Middle section of a micro servo's case: gears above, motor and sensor below. x from the lead end, y from the midplane, z from the base, in mm.
- Joints at z 6.7 and 15.5; passes a 20.3 × 8.7 opening.
- Top section: 18.446 × 6.946 inside at z 15.5, 0.5° draft. Bottom section: 18.6 × 7.1 inside at z 6.7, 1° draft.
- Axes at y 0: output x 4.6, long pin 8.8, short pin 12.85, motor 16. Hold each within Ø0.04, dry or damp, and in line with the top section's seats.
- Output's bush: Ø2.5 × 2, flange Ø3.2 × 0.4, top z 16.3; 16 N sideways.
- Pins: Ø0.8, feet z 14.4; gears start at z 16.5 (long, Ø6.5 wheel) and 15.6 (short).
- Another gear rests at z 17.4 round the output.
- Motor Ø6 × 10, nose Ø2.39, and sensor Ø6 × 2.4, with a tail 4 wide that reaches to x 1.1: tops at z 13.7, glued.
- Board: top z 2.2, holes Ø0.8 at x 8.45, y ±2.5.
- Screws Ø1 at x 12.9, y ±3.15.
- 100,000 a year.

Everything hangs on four axes staying put, so one deck carries them all. I mould the section in PBT, cored from both sides of that deck, with 0.7 walls and 0.5° of draft. Moulding alone won't hold Ø0.04. The seats are therefore cored 0.2 small, and sized together in one jig. Nylon would lose them again in drier or damper air: dried out from 50% humidity, PA6 shrinks about 0.6%, or 0.07 over the 11.4 from output to motor, where two Ø0.04 zones allow 0.04. PBT moves under 0.1%, or about 0.01 over that length, which leaves 0.03 for the sizing. That has to be tested, dry and damp. PBT also makes this section 0.1 g heavier.

I ask the designers of the top and bottom sections for PBT too. In PA6 the top one would dry out 0.11 shorter over its 18.4 inside, and pinch the lips.

Each pin stands in a Ø2 boss that rises to its gear, which gives the long pin a seat 2.1 deep. Pads under the deck reach down to z 13.7 as stops for motor and sensor. Ribs round both leave 0.05 a side for glue.

The gear round the output lies on a ring, Ø4.6 outside and 3.4 inside. It is cut open on one side, where the long pin's wheel sweeps through.

Lips 0.8 high, with 0.01 of play, line up the top section. Below, ribs and posts run down onto the board, and two Ø0.75 pegs locate it.

CAD program (build123d, mm):

```python
"""Middle shell, in PBT, which keeps its axes in place dry or damp. With stock, it is the moulding, whose four seats are that much small."""

from math import radians, tan
from build123d import *

CASE_L, CASE_W, CASE_R = 20, 8.5, 0.8
LOW_SEAM = 6.7
TOP_SEAM = 15.5
DRAFT, CUP_DRAFT = 0.5, 1
EDGE_R = 0.2
SEAM_BREAK = 0.1
WALL, RIB, INNER_R = 0.7, 0.6, 0.4
LEAD_IN, FINE_LEAD_IN, EDGE_BREAK = 0.3, 0.2, 0.1  # the fine one where a thrust face or a thin wall leaves no more
DECK_UNDER = 14.7
DECK_PADS = 13.7
LIP_H, LIP_GAP, LIP_PLAY = 0.8, 3.4, 0.01  # a push fit, which keeps the cover's seats over the deck's
END_RIB_W, END_RIB_REACH, SIDE_RIB_W, SIDE_RIB_REACH, SIDE_RIB_PITCH = 0.9, 1.6, 0.8, 1.2, 14.6  # reaches count from the outside
POST_X = 8.45
POST_W = 1.1
POST_REACH = 2.3
PEG_Y = 2.5
PEG_D = 0.75
PEG_L = 0.9
SHELL_PLAY = 0.05  # a side, round the ribs that locate the bottom shell
SHIFT = 0.4
MOTOR_PINION, WHEEL_1 = (0.15, 11, SHIFT), (0.15, 31, -SHIFT)
PINION_1, WHEEL_2 = (0.15, 12, SHIFT), (0.15, 42, -SHIFT)
PINION_4, OUTPUT_WHEEL = (0.2, 11, SHIFT), (0.2, 31, -SHIFT)
FIRST_LEVEL = 15.6
LEVEL_STEP = 0.9
PIN_D = 0.8
PIN_FOOT = 14.4
PIN_BOSS_D = 2
DRILL_POINT = 118


def centres(pinion, wheel):
    return pinion[0] * (pinion[1] + wheel[1]) / 2


def tip_d(gear):
    module, teeth, shift = gear
    return module * (teeth + 2 + 2 * shift)


OUTPUT_X = 4.6
PIN_A_X = OUTPUT_X + centres(PINION_4, OUTPUT_WHEEL)
PIN_B_X = PIN_A_X + centres(PINION_1, WHEEL_2)
MOTOR_X = PIN_B_X + centres(MOTOR_PINION, WHEEL_1)
LEVELS = [FIRST_LEVEL + k * LEVEL_STEP for k in range(4)]  # undersides of gears 1 to 4
LOWER_SEATS = [(PIN_A_X, LEVELS[1]), (PIN_B_X, LEVELS[0])]  # x and mouth of each pin's seat in the deck
BUSH_FLANGE_T = 0.4
DECK_BUSH_D = 2.5
DECK_BUSH_TOP = 16.3
REST_D = 4.6
REST_BORE = 3.4
SCREW_X = 12.9
SCREW_Y = 3.15
SCREW_HOLE = 1.1
SCREW_TUBE_D = 2.3
SCREW_PLACES = [(SCREW_X, -SCREW_Y), (SCREW_X, SCREW_Y)]
MOTOR_D = 6
MOTOR_HOLE = 2.4
MOTOR_SEAT_L = 3
GLUE_PLAY = 0.1
POT_D = 6
POT_TAIL = 3.5
POT_TAIL_W = 4
POT_SEAT_L = 2.6
BOARD_T = 0.6
BOARD_Z = 1.6
PEG_PLACES = [(POST_X, y) for y in (PEG_Y, -PEG_Y)]
UP = (Align.CENTER, Align.CENTER, Align.MIN)
TOP_INSET = (TOP_SEAM - LOW_SEAM) * tan(radians(DRAFT))


def level(z):
    return Plane.XY.offset(z)


def drafted(outline, start, end, angle=DRAFT):
    """A level sketch, raised or sunk from one height to another, and narrowing on the way."""
    way, neutral = Vector(0, 0, end - start), Plane((0, 0, start), z_dir=(0, 0, end - start))
    prisms = [Solid.extrude(face.translate((0, 0, start)), way) for face in outline.faces()]
    return [prism.draft([f for f in prism.faces() if abs(f.normal_at().Z) < 0.5], neutral, angle) for prism in prisms]


def lead_in(d, way=1, size=LEAD_IN):
    """The cone that chamfers the mouth of a hole; way is 1 where the hole runs up from its mouth, -1 where down."""
    return Solid.make_cone(d / 2 + size, d / 2 - size, 2 * size, Plane((0, 0, 0), z_dir=(0, 0, way)))


def drilled(d, depth, way):
    """A blind hole that ends in the drill's point; way as for lead_in."""
    with BuildPart() as hole:
        with BuildSketch(Plane.XZ):
            Polygon((0, 0), (d / 2, 0), (d / 2, way * depth), (0, way * (depth + drill_point(d))), align=None)
        revolve(axis=Axis.Z)
    return hole.part


def drill_point(d):
    return d / 2 / tan(radians(DRILL_POINT / 2))


def case_outline(inset=0.0):
    """The case seen from above, drawn in on all sides from its size at the lower seam."""
    with BuildSketch() as outline:
        with Locations((CASE_L / 2, 0)):
            RectangleRounded(CASE_L - 2 * inset, CASE_W - 2 * inset, max(CASE_R - inset, INNER_R))
    return outline.sketch


def case_room(inset, start, end, angle=DRAFT):
    """A shell's inside, rounded where the walls meet the floor."""
    with BuildPart() as room:
        add(drafted(case_outline(inset), start, end, angle))
        fillet(room.edges().group_by(Axis.Z)[-1 if end > start else 0], EDGE_R)
    return room.part


def end_ribs():
    """Two ribs on each end wall; at the lead end they key the potentiometer's tail."""
    with BuildSketch() as ribs:
        with Locations((CASE_L / 2, 0)):
            with GridLocations(CASE_L - END_RIB_REACH - WALL / 2, POT_TAIL_W + GLUE_PLAY + END_RIB_W, 2, 2):
                RectangleRounded(END_RIB_REACH - WALL / 2, END_RIB_W, EDGE_R)
    return ribs.sketch


def side_ribs():
    """Those at the far end stand clear of the motor's seat."""
    with BuildSketch() as ribs:
        with Locations((CASE_L / 2, 0)):
            with GridLocations(SIDE_RIB_PITCH, CASE_W - SIDE_RIB_REACH - WALL / 2, 2, 2):
                RectangleRounded(SIDE_RIB_W, SIDE_RIB_REACH - WALL / 2, EDGE_R)
    return ribs.sketch


def board_posts():
    with BuildSketch() as posts:
        with Locations((POST_X, 0)):
            with GridLocations(0, CASE_W - POST_REACH - WALL / 2, 1, 2):
                RectangleRounded(POST_W, POST_REACH - WALL / 2, EDGE_R)
    return posts.sketch


def screw_bays(across):
    """A round-ended bay at each case screw, running out through the long side."""
    with BuildSketch() as bays:
        with Locations(*[(x, y * CASE_W / 2 / SCREW_Y) for x, y in SCREW_PLACES]):
            SlotCenterToCenter(CASE_W - 2 * SCREW_Y, across, rotation=90)
    return bays.sketch


def screw_tubes(across):
    """The same, ending inside the side wall."""
    with BuildSketch() as tubes:
        add(screw_bays(across))
        add(case_outline(WALL / 2), mode=Mode.INTERSECT)
    return tubes.sketch


def pot_outline(play=0.0):
    with BuildSketch() as outline:
        Circle((POT_D + play) / 2)
        Rectangle(POT_TAIL + play / 2, POT_TAIL_W + play, align=(Align.MAX, Align.CENTER))
    return outline.sketch


def rib_ends():
    """The ribs run on into the bottom shell and locate it; those of the end walls and the two posts bear on the board."""
    board_top = BOARD_Z + BOARD_T
    with BuildPart() as ends:
        add(drafted(end_ribs() + board_posts(), DECK_UNDER, board_top))
        add(drafted(side_ribs(), DECK_UNDER, LOW_SEAM - LIP_H))
        add(drafted(case_outline(WALL + SHELL_PLAY), LOW_SEAM, 0, CUP_DRAFT), mode=Mode.INTERSECT)
        with Locations(*[(x, y, board_top - PEG_L) for x, y in PEG_PLACES]):
            Cylinder(PEG_D / 2, PEG_L, align=UP)
        chamfer(ends.edges().group_by(Axis.Z)[0], FINE_LEAD_IN)
    return ends.part


def motor_cradle():
    """An arc between the screw tubes, and three ribs."""
    with BuildPart() as cradle:
        with BuildSketch(level(DECK_UNDER)):
            with Locations((MOTOR_X, 0)):
                Circle(MOTOR_D / 2 + RIB)
                with Locations((-MOTOR_D / 3, 0)):
                    Rectangle(MOTOR_D, CASE_W, align=(Align.MIN, Align.CENTER), mode=Mode.SUBTRACT)
                Rectangle(2 * RIB, CASE_W)
                Rectangle(MOTOR_D, 2 * RIB, align=(Align.MIN, Align.CENTER))
                Circle((MOTOR_D + GLUE_PLAY) / 2, mode=Mode.SUBTRACT)
            add(case_outline(WALL / 2), mode=Mode.INTERSECT)
        extrude(amount=-MOTOR_SEAT_L)
        with Locations((MOTOR_X, 0, DECK_UNDER - MOTOR_SEAT_L)):
            add(lead_in(MOTOR_D + GLUE_PLAY), mode=Mode.SUBTRACT)
    return cradle.part


def deck_lips():
    """One at each end, for the top shell."""
    inset = TOP_INSET + WALL + LIP_PLAY
    with BuildPart() as lips:
        add(drafted(case_outline(inset), TOP_SEAM, TOP_SEAM + LIP_H))
        chamfer(lips.edges().group_by(Axis.Z)[-1], LEAD_IN)
        with BuildSketch(level(TOP_SEAM)):
            add(case_outline(inset + RIB))
            with Locations((SCREW_X, 0)):
                Rectangle(LIP_GAP, CASE_W)
        extrude(amount=LIP_H, mode=Mode.SUBTRACT)
    return lips.part


stock = 0.0

flange_seat = DECK_BUSH_TOP - BUSH_FLANGE_T
with BuildPart() as shell:
    add(drafted(case_outline(), LOW_SEAM, TOP_SEAM))
    chamfer(shell.edges().group_by(Axis.Z)[-1], SEAM_BREAK)
    # All that follows lies inside the case
    add(case_room(WALL, LOW_SEAM, DECK_UNDER), mode=Mode.SUBTRACT)
    add(drafted(screw_tubes(SCREW_TUBE_D + TOP_INSET), DECK_UNDER, LOW_SEAM))
    add(drafted(end_ribs() + side_ribs() + board_posts(), DECK_UNDER, LOW_SEAM))
    add(rib_ends())
    add(motor_cradle())
    # Pads under the deck: the stops of motor and potentiometer, and the floors of both pin seats
    with BuildSketch(level(DECK_UNDER)):
        with Locations((MOTOR_X, 0)):
            Circle(MOTOR_HOLE / 2 + WALL)
        with Locations(((PIN_B_X + MOTOR_X) / 2, 0)):
            SlotCenterToCenter(MOTOR_X - PIN_B_X, PIN_BOSS_D)
        with Locations((PIN_A_X, 0)):
            Circle(PIN_BOSS_D / 2)
        with Locations((OUTPUT_X, 0)):
            Circle(DECK_BUSH_D / 2 + WALL)
            Rectangle(2 * RIB, CASE_W - WALL)
    extrude(amount=DECK_PADS - DECK_UNDER)
    # Two ribs that the potentiometer is glued between
    with BuildSketch(level(DECK_UNDER)):
        with Locations((OUTPUT_X, 0)):
            Rectangle(2 * RIB, CASE_W - WALL)
            add(pot_outline(GLUE_PLAY), mode=Mode.SUBTRACT)
    extrude(amount=-POT_SEAT_L)
    with Locations((OUTPUT_X, 0, DECK_UNDER - POT_SEAT_L)):
        add(lead_in(POT_D + GLUE_PLAY, size=FINE_LEAD_IN), mode=Mode.SUBTRACT)
    # On the deck: the lips, the boss of the deck bush, and the rest of gear 3, which is open toward gear 2
    add(deck_lips())
    with Locations((OUTPUT_X, 0, TOP_SEAM)):
        Cylinder(REST_D / 2, flange_seat - TOP_SEAM, align=UP)
    with BuildSketch(level(flange_seat)):
        with Locations((OUTPUT_X, 0)):
            Circle(REST_D / 2)
            Circle(REST_BORE / 2, mode=Mode.SUBTRACT)
        with Locations((PIN_A_X, 0)):
            Rectangle(tip_d(WHEEL_2), CASE_W, mode=Mode.SUBTRACT)
    extrude(amount=LEVELS[2] - flange_seat)
    # Seats of the pins, the deck bush and the motor's nose
    for x, mouth in LOWER_SEATS:
        with Locations((x, 0, TOP_SEAM)):
            Cylinder(PIN_BOSS_D / 2, mouth - TOP_SEAM, align=UP)
        with Locations((x, 0, mouth)):
            add(drilled(PIN_D - stock, mouth - PIN_FOOT - EDGE_BREAK, -1), mode=Mode.SUBTRACT)
            add(lead_in(PIN_D, -1), mode=Mode.SUBTRACT)
    with Locations((OUTPUT_X, 0, flange_seat)):
        Hole((DECK_BUSH_D - stock) / 2, flange_seat - DECK_PADS)
        add(lead_in(DECK_BUSH_D, -1, FINE_LEAD_IN), mode=Mode.SUBTRACT)
    with Locations((MOTOR_X, 0, DECK_PADS)):
        Cylinder((MOTOR_HOLE - stock) / 2, TOP_SEAM - DECK_PADS, align=UP, mode=Mode.SUBTRACT)
        add(lead_in(MOTOR_HOLE), mode=Mode.SUBTRACT)
    with Locations(*[(x, y, LOW_SEAM) for x, y in SCREW_PLACES]):
        Cylinder(SCREW_HOLE / 2, TOP_SEAM - LOW_SEAM, align=UP, mode=Mode.SUBTRACT)
        add(lead_in(SCREW_HOLE), mode=Mode.SUBTRACT)

result = shell.part
```
